Under each joint of a four-part clamping ring, a hardened steel pin, 12 mm in diameter and 35 mm long, keeps the ring from bending. Design the block that holds the pin on one side of the joint.

- The ring is 6 mm aluminium plate, 46 mm wide at its end. The block goes on its underside, centred on that width.
- The pin's axis lies 8.5 mm below the plate, square to the joint. It reaches 16 mm into a 12.03 mm bore in the opposite block.
- The joint passes on 47 N m of bending in the plane of the plate when the clamps are overtightened.
- The pin must not work loose, and the ring must close without forcing.
- The ring is opened and closed by hand on every job, often wet.
- Quantity: 12 a year.

The pin has 19 mm left on this side, pressed into a bore reamed to 11.98 mm. I make the block 30 mm long and 30 wide, milled from 6061, and 18 mm high so that 3.5 mm of metal remains below the bore.

Four M4 screws hold it to the plate, but screws in clearance holes would slip under the bending. Two 5 mm hardened dowels, 20 mm apart, take it instead: 47 N m / 0.02 m is 2,350 N each, or 120 MPa in shear. They enter the block 6 mm from the plate's side.

The ring closes freely only if all the pins line up. So the dowel holes are reamed through plate and block together, with the ring closed. The price is that each block belongs to its own plate.

The part in build123d (millimetres):

```python
"""Spigot block, drawn upside down: z = 0 is its face on the plate's underside, and z points down from there. x = 0 is the joint."""

import math
from build123d import *

SPIGOT_D = 12
SPIGOT_Z = 8.5
SPLICE_L, SPLICE_W, SPLICE_H, SPLICE_SEAT = 30, 30, 18, 14.5  # the block, and how far from the plate its screws' heads seat
SPLICE_SCREWS = [(x, y) for x in (-6, -24) for y in (-10, 10)]
SPLICE_DOWELS = [(-SPLICE_L / 2, y) for y in (-10, 10)]  # they hand 47 N m on to the plate, at 120 MPa
DOWEL_D, DOWEL_SEAT = 5, 6  # the hardened dowels, and how deep they enter the block
SPLICE_REAM = DOWEL_D - 0.02  # reamed through plate and block together, with the blocks screwed on and the ring closed
CLEARANCE = {2: 2.4, 2.5: 2.9, 3: 3.4, 4: 4.5, 5: 5.5, 6: 6.6}
LEAD_IN, POINT = 0.3, math.tan(math.radians(31))
PX = (1, 0, 0)
MX = (-1, 0, 0)
PY = (0, 1, 0)
PZ = (0, 0, 1)
MZ = (0, 0, -1)
CUT = Mode.SUBTRACT
HOLES = []  # every hole made so far, for the drilling programs


def aim(at, way):
    """A place whose z points along way."""
    return Plane(at, z_dir=way).location


def outline(plane, corners):
    """A sketch through corners (u, v) or (u, v, radius)."""
    with BuildSketch(plane) as shape:
        Polygon(*[c[:2] for c in corners], align=None)
        for c in corners:
            if len(c) > 2 and c[2]:
                fillet(shape.vertices().sort_by_distance((c[0], c[1], 0))[0], c[2])
    return shape.sketch


def both_sides(half):
    """Corners on the +v side, and their mirror image."""
    return [*half, *[(c[0], -c[1], *c[2:]) for c in reversed(half)]]


def prism(axis, low, high, corners, mode=Mode.ADD):
    """Extrudes corners along an axis; they are (y, z) for X, (x, z) for Y and (x, y) for Z."""
    plane, way = {"X": (Plane.YZ.offset(low), PX), "Y": (Plane.XZ.offset(-low), PY), "Z": (Plane.XY.offset(low), PZ)}[axis]
    extrude(outline(plane, corners), amount=high - low, dir=way, mode=mode)


def turned(points, mode=Mode.ADD):
    """Revolves points (diameter, z) about z."""
    revolve(outline(Plane.XZ, [(d / 2, *rest) for d, *rest in points]), Axis.Z, mode=mode)


def hole(steps, way, places, **data):
    """Cuts a hole of steps (diameter, depth) along way at each place."""
    with BuildPart() as cutter:
        turned([(0, 0), *steps])
    add([aim(at, way) * cutter.part for at in places], mode=CUT)
    HOLES.extend(dict(data, at=tuple(at), way=tuple(way), mouth=steps[0][0]) for at in places)


def drilled(d, depth, way, *places, through=True):
    end = [(d, depth + 0.01), (0, depth + 0.01)] if through else [(d, depth), (0, depth + POINT * d / 2)]
    hole([(d, 0), *end], way, places, kind="drill", d=d, depth=depth, through=through)


def reamed(d, depth, way, *places, through=True):
    """An H7 hole with its lead-in."""
    core = round(d - 0.2, 1)
    end = [(0, depth + 0.01)] if through else [(core, depth), (core, depth + 0.6), (0, depth + 0.6 + POINT * core / 2)]
    hole([(d + 2 * LEAD_IN, 0), (d, LEAD_IN), (d, depth + 0.01 * through), *end], way, places, kind="ream", d=d, depth=depth, through=through)


def recessed(d, depth, way, *places, fit=False):
    """A flat-bottomed counterbore, or a bored seat with its lead-in."""
    mouth = [(d + 2 * LEAD_IN, 0), (d, LEAD_IN)] if fit else [(d, 0)]
    hole([*mouth, (d, depth), (0, depth)], way, places, kind="bore" if fit else "recess", d=d, depth=depth, through=False)


bore = SPIGOT_D - 0.02

with BuildPart() as block:
    prism("Z", 0, SPLICE_H, both_sides([(0, SPLICE_W / 2), (-SPLICE_L, SPLICE_W / 2, 2)]))
    drilled(CLEARANCE[4], SPLICE_H, MZ, *[(x, y, SPLICE_H) for x, y in SPLICE_SCREWS])
    recessed(7.5, SPLICE_H - SPLICE_SEAT, MZ, *[(x, y, SPLICE_H) for x, y in SPLICE_SCREWS])
    reamed(SPLICE_REAM, DOWEL_SEAT + 0.5, PZ, *[(x, y, 0) for x, y in SPLICE_DOWELS], through=False)
    reamed(bore, SPLICE_L, MX, (0, 0, SPIGOT_Z))

result = block.part
```
